Design the fixed base that carries a palletizing robot's swing axis; 400 a year are needed. Heights count from the pedestal's seats, positions from the swing axis. The pedestal offers four round seats of 154 mm at (±234, ±234), eight M20 bolts at (±280, ±200) and (±200, ±280), and 16 mm locating pins at (262, 262) and (-262, -262). On top sits a reducer's 340 mm output face at height 206, with fifteen M16 screws on a 270 mm circle, driven from below. A 90 mm guard tube rises through the ceiling at 172, its 140 mm flange underneath. At the rear, 314 mm out, a 260 x 148 mm connector panel centred at height 87 carries a cable tray 210 mm wide. A stop lever, 40 mm wide, pivots at height 105, 243 mm to one side, and swings 33.5° each way. A 10 mm spring pin at (135, 0) clocks the reducer. Four M6 screws on a 122 mm circle hold the tube's flange against a 105 x 2.5 mm O-ring. Six M5 screws hold the panel at heights 21 and 153, 123 mm to each side and 24 mm toward the lever. The lever turns on a 20 mm shoulder screw with an M16 thread. The cabinet's earth lead needs an M8 screw on the foot, and the swing axis's mastering gauge a 5 mm hole in the neck at height 195, opposite the lever. Loads are 19 kN m of overturning and 7.8 kN m of swing torque, in a dusty warehouse.

The base must join a square bolt pattern to a round reducer and leave room for cables inside. I make it a sand casting in ductile iron: one cored skirt does both, where a weldment would need a rolled cone and many seams.

The skirt has walls of 16 mm measured level, which is 12.7 mm square to the slope at the corners, and swells from a 444 mm neck toward the corners of a 620 mm foot. Just under the neck, 19 kN m on a ring of 448 x 16 mm, or 2.3 million mm³, gives about 8 MPa, so stiffness rules. The core is coned off under the neck, which keeps the full wall where skirt and neck meet.

Only four pads touch the pedestal; the foot between them is relieved by 6 mm, so it cannot rock on its middle. The ceiling is 34 mm thick under the reducer, and a 6 mm deep recess centres the output face. A rear box opens 230 x 115 mm for the tray. A solid block at the side has a V cut into it, whose flanks catch the stop lever.

The model, in CadQuery:

```python
"""Base."""

import math
import cadquery as cq


def polar(r, angle):
    return r * math.cos(math.radians(angle)), r * math.sin(math.radians(angle))


def bolt_circle(count, circle, start=0.5):
    return [polar(circle / 2, (k + start) * 360 / count) for k in range(count)]


def four(x, y):
    return [(x, y), (-x, y), (-x, -y), (x, -y)]


PITCH = {5: 0.8, 6: 1, 8: 1.25, 16: 2}
CLEAR = {16: 17.5, 20: 22}
STOCK, DRAFT, LEAD_IN = 4, 2, 1
CLOCK_PIN, ZERO_HOLE = (6, 10, 20), (5, 8)
TOOLING = 9  # holes by which castings are screwed to the machine table
CENTRE = [(0, 0)]
J1_CARRIER_D, J1_FACE = 340, 91
J1_CARRIER_SCREWS = (15, 16, 270)  # count, thread, circle
O_RING = 2.5
SQUEEZED = 0.8 * O_RING
BASE_PAD_AT, BASE_PAD = 234, 146
BASE_BOLTS = four(280, 200) + four(200, 280)
BASE_DOWELS, BASE_DOWEL = [(262, 262), (-262, -262)], (16, 12, 22, 20)  # diameters of head and shank, seated and proud length
BASE_W, BASE_FOOT, BASE_RELIEF, BASE_TOP, BASE_CEILING, BASE_WALL, BASE_NECK = 620, 40, 6, 212, 172, 16, 222
BASE_ROWS = [(36, 252, 330), (160, BASE_NECK + 2, BASE_NECK + 12)]  # z, radius at the sides, radius at the corners
HAUNCH_R, HAUNCH_SLOPE = 192, 35  # the core is coned off toward the top of the skirt, which so joins the neck with its full wall
BOX_X, BOX_HALF, BOX_TOP, BOX_RIM, BOX_FLOOR = -314, 135, 165, 20, 30
J1_Z = 297
J1_SEAT = J1_Z - J1_FACE
PANEL_Z = 87
PANEL_SCREWS = four(123, 66) + [(-24, 66), (-24, -66)]
PANEL_ON = cq.Plane(origin=(BOX_X, 0, PANEL_Z), xDir=(0, -1, 0), normal=(-1, 0, 0))
GUARD_SCREWS, GUARD_RING = (4, 6, 122), 105
EARTH_AT = [(283, 0)]
J1_STOP_R = 256
LEVER_Z = 105
LEVER_W = 40
LEVER_SWING = 33.5
LEVER_Y, LEVER_SCREW = J1_STOP_R - 13, (20, 40, 16, 22, 14)  # shoulder and its length, thread and its length, depth of the shoulder in the base
LEVER_ON = cq.Plane(origin=(0, LEVER_Y, LEVER_Z), xDir=(1, 0, 0), normal=(0, 1, 0))
STOP_PAD_TOP = 210


def revolved(*profile, on="XZ", at=(0, 0, 0)):
    """A profile of (radius, height), turned about the y axis of its workplane."""
    return cq.Workplane(on, origin=at).polyline(profile).close().revolve(360, (0, 0, 0), (0, 1, 0))


def rounds(on, d, start, end, at=CENTRE):
    return cq.Workplane(on).workplane(offset=start).pushPoints(at).circle(d / 2).extrude(end - start)


def tapped(on, at, d, mouth, floor):
    """A thread, and its core drill that reaches three pitches deeper."""
    into = math.copysign(1, floor - mouth)
    core = round((d - PITCH[d]) * 20) / 20
    thread = rounds(on, d, mouth - into * 0.5, floor, at)
    return thread.union(rounds(on, core, mouth, floor + into * 3 * PITCH[d], at))


def lobed(z, side, corner, inset=0):
    """Four arcs that swell toward the corners."""
    wire = cq.Workplane("XY", origin=(0, 0, z)).moveTo(side - inset, 0)
    for a in range(0, 360, 90):
        wire = wire.threePointArc(polar(corner - inset, a + 45), polar(side - inset, a + 90))
    return wire.close()


def base_cone(inset=0):
    """The base's skirt: round at the neck, swelling toward the four corners of the foot."""
    return cq.Workplane(obj=cq.Solid.makeLoft([lobed(*row, inset).val() for row in BASE_ROWS], True))


low, high = BASE_ROWS[0][0], BASE_ROWS[-1][0]

# foot and its pads
base = (
    cq.Workplane("XY", origin=(0, 0, BASE_RELIEF))
    .placeSketch(cq.Sketch().rect(BASE_W, BASE_W).vertices().fillet(70))
    .extrude(BASE_FOOT - BASE_RELIEF, taper=DRAFT)
    .faces(">Z").edges().fillet(5)
)
for x, y in four(BASE_PAD_AT, BASE_PAD_AT):
    base = base.union(revolved((0, -STOCK), (BASE_PAD / 2 - 1, -STOCK), (BASE_PAD / 2, BASE_RELIEF), (0, BASE_RELIEF), at=(x, y, 0)))

# skirt, blended into the top of the foot
base = (
    base.union(base_cone())
    .edges(cq.selectors.BoxSelector((-298, -298, BASE_FOOT - 1), (298, 298, BASE_FOOT + 1), boundingbox=True))
    .fillet(8)
)

# neck
base = base.union(revolved((0, high - 10), (BASE_NECK, high - 10), (BASE_NECK - 2, BASE_TOP + STOCK), (0, BASE_TOP + STOCK)))

# connector box
base = base.union(
    cq.Workplane("YZ", origin=(BOX_X, 0, 0))
    .polyline([(-BOX_HALF - 4, BASE_RELIEF), (BOX_HALF + 4, BASE_RELIEF), (BOX_HALF, BOX_TOP), (-BOX_HALF, BOX_TOP)])
    .close()
    .extrude(-150 - BOX_X)
    .edges("|X").edges(">Z").fillet(10)
)

# stop pad, with the opening in which the lever swings
base = base.union(
    cq.Workplane("XY", origin=(0, 213, low))
    .placeSketch(cq.Sketch().rect(272, 126).vertices().fillet(14))
    .extrude(STOP_PAD_TOP - low, taper=1.5)
)
apex = (LEVER_W / 2 + 0.32) / math.sin(math.radians(LEVER_SWING))
rise, half = polar(220, LEVER_SWING)
base = base.cut(
    cq.Workplane(LEVER_ON)
    .polyline([(0, apex), (-half, apex - rise), (half, apex - rise)])
    .close()
    .extrude(45)
    .edges("|Y").edges("<Z").fillet(LEVER_W / 2 - 6)
    .rotate((0, LEVER_Y, LEVER_Z - 40), (1, LEVER_Y, LEVER_Z - 40), 1.2)
)

# core
haunch = revolved((0, 0), (HAUNCH_R + high / math.tan(math.radians(HAUNCH_SLOPE)), 0), (HAUNCH_R, high), (0, high))
base = base.cut(base_cone(BASE_WALL).intersect(haunch))
base = base.cut(lobed(*BASE_ROWS[0], BASE_WALL).extrude(-low - STOCK))
base = base.cut(
    revolved(
        (0, high - 5), (198, high - 5), (196, BASE_CEILING + 6), (156, BASE_CEILING + 6),
        (152, BASE_CEILING - STOCK), (50, BASE_CEILING - STOCK), (48, J1_SEAT + STOCK),
        (J1_CARRIER_D / 2 - STOCK - 1, J1_SEAT + STOCK), (J1_CARRIER_D / 2 - STOCK, BASE_TOP + STOCK), (0, BASE_TOP + STOCK),
    )
    .edges("%CIRCLE").edges(cq.selectors.RadiusNthSelector(-2)).fillet(8)
)
base = base.union(rounds(LEVER_ON, 44, -52, -5))
base = base.cut(
    cq.Workplane("YZ", origin=(BOX_X, 0, (BOX_FLOOR + BOX_TOP - BOX_RIM) / 2))
    .rect(2 * (BOX_HALF - BOX_RIM), BOX_TOP - BOX_RIM - BOX_FLOOR)
    .extrude(-150 - BOX_X)
    .edges("|X").fillet(8)
)

# milled seats and faces
base = base.cut(rounds("XY", BASE_PAD + 10, 0, -STOCK - 0.5, four(BASE_PAD_AT, BASE_PAD_AT)))
base = base.cut(rounds("XY", 312, BASE_CEILING - STOCK - 0.5, BASE_CEILING))
base = base.cut(rounds("XY", GUARD_RING + 2 * O_RING + 1, BASE_CEILING - 0.5, BASE_CEILING + SQUEEZED))
base = base.cut(rounds("XY", 2 * BASE_NECK + 6, BASE_TOP, BASE_TOP + STOCK + 0.5))
r = J1_CARRIER_D / 2
base = base.cut(revolved((0, J1_SEAT), (r, J1_SEAT), (r, BASE_TOP - LEAD_IN), (r + LEAD_IN + 0.5, BASE_TOP + 0.5), (0, BASE_TOP + 0.5)))

# holes for the reducer and the cable guard
count, thread, circle = J1_CARRIER_SCREWS
base = base.cut(rounds("XY", CLEAR[thread], J1_SEAT + 0.5, BASE_CEILING, bolt_circle(count, circle)))
base = base.cut(rounds("XY", CLOCK_PIN[1], J1_SEAT + 0.5, J1_SEAT - CLOCK_PIN[2] / 2 - 1, [(circle / 2, 0)]))
count, thread, circle = GUARD_SCREWS
base = base.cut(tapped("XY", bolt_circle(count, circle), thread, BASE_CEILING, BASE_CEILING + 14))

# holes in the foot
base = base.cut(rounds("XY", 40, BASE_FOOT + 20.5, BASE_FOOT - 2, BASE_BOLTS))
base = base.cut(rounds("XY", CLEAR[20], BASE_FOOT - 1.5, 0, BASE_BOLTS))
base = base.cut(rounds("XY", BASE_DOWEL[0], BASE_FOOT + 0.5, 0, BASE_DOWELS))
base = base.cut(rounds("XY", TOOLING, BASE_FOOT + 0.5, 0, four(70, 296)))
base = base.cut(rounds("XY", 36, BASE_FOOT + 4.5, BASE_FOOT - 2, EARTH_AT))
base = base.cut(tapped("XY", EARTH_AT, 8, BASE_FOOT - 2, BASE_FOOT - 18))

# holes for the panel, the mastering gauge and the lever
base = base.cut(tapped(PANEL_ON, PANEL_SCREWS, 5, 0, -12))
base = base.cut(cq.Workplane("XZ", origin=(0, 1 - BASE_NECK, 195)).workplane(offset=1.5).circle(ZERO_HOLE[0] / 2).extrude(-ZERO_HOLE[1] - 1.5))
shoulder, depth = LEVER_SCREW[0], LEVER_SCREW[4]
base = base.cut(
    revolved((0, -depth - 0.3 * shoulder), (shoulder / 2, -depth), (shoulder / 2, 0.5), (0, 0.5), on="XY", at=(0, LEVER_Y, LEVER_Z))
)
base = base.cut(tapped(LEVER_ON, CENTRE, LEVER_SCREW[2], -depth, -40))

result = base
```
